The welded bed of a tube cutting cell has a 10 mm floor plate and a 10 mm deck plate, 40 mm apart, and this part bridges 645 mm between them, from the side of a lengthwise beam to the end of a solid levelling bar 80 mm wide that lies in line with it; both are 40 mm high. Machine rails load the bed 105 mm beyond the levelling foot in that bar, which bends this part by up to 0.6 kN m in the upright plane. It is shut inside the bed for good, and 72 are needed a year.

The part has to fill a 40 mm gap, reach 645 mm and carry 0.6 kN m. I saw it from 80 × 40 × 4 hollow section in S235. At 72 a year that needs one square cut at each end and nothing else.

The 40 mm side stands upright, so the part touches both plates. The 80 mm width matches the levelling bar, and the two run on in line as one member. The section's modulus is about 10,800 mm³, so the stress is 600,000 / 10,800 = 56 MPa against a yield of 235.

A solid 80 × 40 bar would also fit, but it weighs 16 kg where this weighs just over 4. There are no holes: the ends butt against steel and are welded, and nothing is screwed to it.

CAD program (build123d, mm):

```python
"""Cross beam."""

from collections import namedtuple
from build123d import *

DECK_L = 7470
BEAM_W, BEAM_H, BEAM_WALL = 80, 40, 4
LEVELLING_INSET = 65
ANCHOR_INSET = 120
TUBE_RAIL_Y, TRACK_RAIL_Y = (-935, 0), (355, 935)
CARRIAGE_Y = sum(TRACK_RAIL_Y) / 2


def revolved(points, place=Location()):
    face = Face(Wire.make_polygon([(r, 0, z) for r, z in points]))
    return Solid.revolve(face, 360, Axis.Z).moved(place)


def drill(holes):
    """Drilled and tapped holes, each with its drill's point."""
    tools = []
    for place, d, depth, tap, tap_depth in holes:
        mouth = [(tap / 2, 1), (tap / 2, -tap_depth), (d / 2, -tap_depth)] if tap else [(d / 2, 1)]
        tools.append(revolved([(0, 1), *mouth, (d / 2, -depth), (0, -depth - 0.3 * d)], place))
    if tools:
        add(tools, mode=Mode.SUBTRACT)


def box_tube(length, w, h, wall, r, holes=()):
    """Hollow section along x from 0, w along y and h along z."""
    with BuildPart() as piece:
        with BuildSketch(Plane.YZ):
            RectangleRounded(w, h, r)
            RectangleRounded(w - 2 * wall, h - 2 * wall, r - wall, mode=Mode.SUBTRACT)
        extrude(amount=length)
        drill(holes)
    return piece.part


LONG_BEAM = (DECK_L / 2 - BEAM_W, BEAM_W, BEAM_H, BEAM_WALL, 2 * BEAM_WALL)
LevellingBar = namedtuple("LevellingBar", "name length feet anchor")
TRACK_BAY = CARRIAGE_Y - TRACK_RAIL_Y[0] - BEAM_W
SINGLE_BAR = LevellingBar("Levelling bar", TRACK_BAY, [LEVELLING_INSET], ANCHOR_INSET)
CROSS_BEAM, SHORT_CROSS_BEAM = [(length, *LONG_BEAM[1:]) for length in (TUBE_RAIL_Y[1] - TUBE_RAIL_Y[0] - BEAM_W - SINGLE_BAR.length, TRACK_BAY)]

result = box_tube(*CROSS_BEAM)
```
